Five sprung jaws plug a 250 A, 690 V box onto live busbars. They need an insulating guard that also guides the bars and carries the jaws' copper links. 2,000 a year.

Datum: the middle bar, and the inner face of the box's back wall. Bars are 6 thick, level, at 40 pitch. The trunking's face is 9.5 behind the wall's inner face and the bars' edges 20.5. The outlet is 39 x 205. The wall's window, 48 x 206, is centred 4 to the left.

Jaws are 24 long and up to 30 across; four tips lie 40.5 behind the wall, the top one, earth, 47. Four links, 20 wide, lie 6.5 in front of the wall at heights -80, -40, 0 and 40, and extend 27.5 left. The earth jaw's own bar, 20 wide and 4.8 thick, lies against the wall at height 80. Allow 50 N drag a jaw. M6 studs stand at ±46, heights -80 and 40. A pan 16.6 to 18.5 in front has an opening 74 x 165, centred at height -20. No 12 mm finger may reach a jaw.

The shape has many walls and must insulate, so I mould it in flame-retardant glass-filled polyamide.

Five cups in one block, 36 x 203 mm, enter the outlet with 1.5 and 1 mm a side. They reach 51 mm behind the wall, past the longest jaw. Each cell is 31 x 37 mm, with 3 mm between neighbours.

A slot across each cup lets its bar in. It is 9.8 mm wide at the mouth, too narrow for the finger, and leans 3 degrees a side to about 6.3 mm at its end, so it leads the bar to within about 1 mm of centre before a live jaw grips. The same lean lets the mould's cores shut on each other without scraping.

Four bosses, 20.5 mm left of the jaws, hold the links by tapping screws in holes 12.5 mm deep. They run back to the trunking's face and stop there. A 3 mm flange takes the studs, and a collar 72 mm wide passes through the pan.

The model, in FreeCAD:

```python
"""Shroud. Five cups guard the jaws and enter the outlet; their tapered slots centre the bars. The bosses hold the links and stop on the trunking's face.

The origin is 20 below the middle bar, on the inner face of the box's back wall; y points up and z forward into the box."""

import math

import FreeCAD as App
import Part
from FreeCAD import Vector

T = 1.52
WALL, DRAFT, FINE, PILOT_D, PILOT_L = 3, 1, 0.5, 3.5, 12.5
ROOT, SHUT_OFF = 1.25, 3  # inside corners of mouldings, and the lean where core shuts on cavity
CLEAR_6 = 6.6
W = 600
H = 400
D = 200
BACK_Y = D - T
TRUNK_Z = 220
BAR_PITCH = 40
STAND_OFF = 8
SHROUD_Z = TRUNK_Z - BAR_PITCH / 2
JAW_Y = 192
JAW_FIX = 20.5
COLLAR_W = 72
SHROUD_W = 110
SHROUD_L = 163
SHROUD_STUD = 46
CUP_W, CUP_D, CUP_WALL, BAR_SLOT, BAR_SLOT_D = 36, 51, 2.5, 9.8, 33


def rounded_rectangle(width, length, radius, centre):
    x, y = width / 2 - radius, length / 2 - radius
    up = Vector(0, 0, 1)

    def side(x1, y1, x2, y2):
        return Part.makeLine(centre + Vector(x1, y1, 0), centre + Vector(x2, y2, 0))

    def corner(cx, cy, start):
        return Part.makeCircle(radius, centre + Vector(cx, cy, 0), up, start, start + 90)

    return Part.Wire([
        side(x + radius, -y, x + radius, y),
        corner(x, y, 0),
        side(x, y + radius, -x, y + radius),
        corner(-x, y, 90),
        side(-x - radius, y, -x - radius, -y),
        corner(-x, -y, 180),
        side(-x, -y - radius, x, -y - radius),
        corner(x, -y, 270),
    ])


def tapered_block(width, length, radius, centre, height, taper):
    """A rounded block that narrows from its outline at centre; a negative height goes down."""
    inset = abs(height) * math.tan(math.radians(taper))
    start = rounded_rectangle(width, length, radius, centre)
    end = rounded_rectangle(width - 2 * inset, length - 2 * inset, radius - inset,
                            centre + Vector(0, 0, height))
    return Part.makeLoft([start, end], True, True)


def tapered_pin(diameter, base, height, taper):
    """A round pin that narrows from its base; a negative height goes down."""
    inset = abs(height) * math.tan(math.radians(taper))
    direction = Vector(0, 0, 1 if height > 0 else -1)
    return Part.makeCone(diameter / 2, diameter / 2 - inset, abs(height), base, direction)


def bosses(solid, level):
    """Bosses that hang from a ceiling at this level, with their roots rounded."""
    ceiling = Part.makeBox(W, H, WALL, Vector(-W / 2, -H / 2, level))
    shape = ceiling.fuse(solid).removeSplitter()
    roots = [e for e in shape.Edges
             if abs(e.CenterOfMass.z - level) < 0.01
             and abs(e.CenterOfMass.x) < W / 2 - 1
             and abs(e.CenterOfMass.y) < H / 2 - 1]
    return shape.makeFillet(ROOT, roots)


def shroud_cells():
    top = WALL + ROOT
    bottom = CUP_WALL - CUP_D
    cell = tapered_block(CUP_W - 2 * CUP_WALL, BAR_PITCH - WALL, 2,
                         Vector(0, 0, top), bottom - top, FINE)
    cell = cell.makeFillet(ROOT, [e for e in cell.Edges if abs(e.CenterOfMass.z - bottom) < 0.01])
    return [cell.translated(Vector(0, y, 0)) for y in cup_ys]


def shroud_slots():
    x = -(CUP_W + 6) / 2
    wide = BAR_SLOT / 2
    narrow = wide - BAR_SLOT_D * math.tan(math.radians(SHUT_OFF))
    outline = Part.makePolygon([
        Vector(x, -wide, -CUP_D),
        Vector(x, wide, -CUP_D),
        Vector(x, narrow, BAR_SLOT_D - CUP_D),
        Vector(x, -narrow, BAR_SLOT_D - CUP_D),
        Vector(x, -wide, -CUP_D),
    ])
    slot = Part.Face(outline).extrude(Vector(CUP_W + 6, 0, 0))
    return [slot.translated(Vector(0, y, 0)) for y in cup_ys]


seat = BACK_Y - JAW_Y
cups_y = TRUNK_Z - SHROUD_Z
cup_ys = [cups_y + i * BAR_PITCH for i in (-2, -1, 0, 1, 2)]
fix_ys = [i * BAR_PITCH for i in (-1.5, -0.5, 0.5, 1.5)]

# Flange and collar
flange = tapered_block(SHROUD_W, SHROUD_L + 3, 5, Vector(0, 0, 0), WALL, DRAFT)
collar = tapered_block(COLLAR_W, SHROUD_L - 0.5, 4, Vector(0, 0, WALL), 20, FINE)
opening = tapered_block(COLLAR_W - 2 * CUP_WALL, SHROUD_L - 2 * CUP_WALL, 2,
                        Vector(0, 0, WALL + 20), -20, FINE)
body = flange.fuse(collar.cut(opening)).removeSplitter()

# Cups, with their roots rounded under the flange
cups = tapered_block(CUP_W, SHROUD_L + BAR_PITCH, 4, Vector(0, cups_y, 0), -CUP_D, FINE)
rims = [e for e in cups.Edges if abs(e.CenterOfMass.z + CUP_D) < 0.01]
body = body.fuse(cups.makeFillet(3, rims)).removeSplitter()
under_flange = Part.makeBox(COLLAR_W, SHROUD_L + 2.8, WALL,
                            Vector(-COLLAR_W / 2, -(SHROUD_L + 2.8) / 2, -WALL / 2))
body = body.fuse(bosses(cups, 0).common(under_flange)).removeSplitter()

# Link bosses
for reach in seat, -T - STAND_OFF:
    pins = [tapered_pin(9.5, Vector(-JAW_FIX, y, 0), reach, DRAFT) for y in fix_ys]
    body = body.multiFuse(pins).removeSplitter()

# Inside corners on top of the flange: the collar's two outlines and the bosses
corners = [e for e in body.Edges
           if abs(e.CenterOfMass.z - WALL) < 0.01
           and abs(e.CenterOfMass.x) < SHROUD_STUD
           and abs(e.CenterOfMass.y) < SHROUD_L / 2]
body = body.makeFillet(ROOT, corners)

# Pilots, cells, slots and stud holes
body = body.cut([tapered_pin(PILOT_D, Vector(-JAW_FIX, y, seat), -PILOT_L, FINE) for y in fix_ys])
body = body.cut(shroud_cells())
body = body.cut(shroud_slots())
body = body.cut([Part.makeCylinder(CLEAR_6 / 2, WALL + 2, Vector(x, y, -1))
                 for x in (-SHROUD_STUD, SHROUD_STUD)
                 for y in (-1.5 * BAR_PITCH, 1.5 * BAR_PITCH)])

result = body.removeSplitter()
Part.show(result)
```
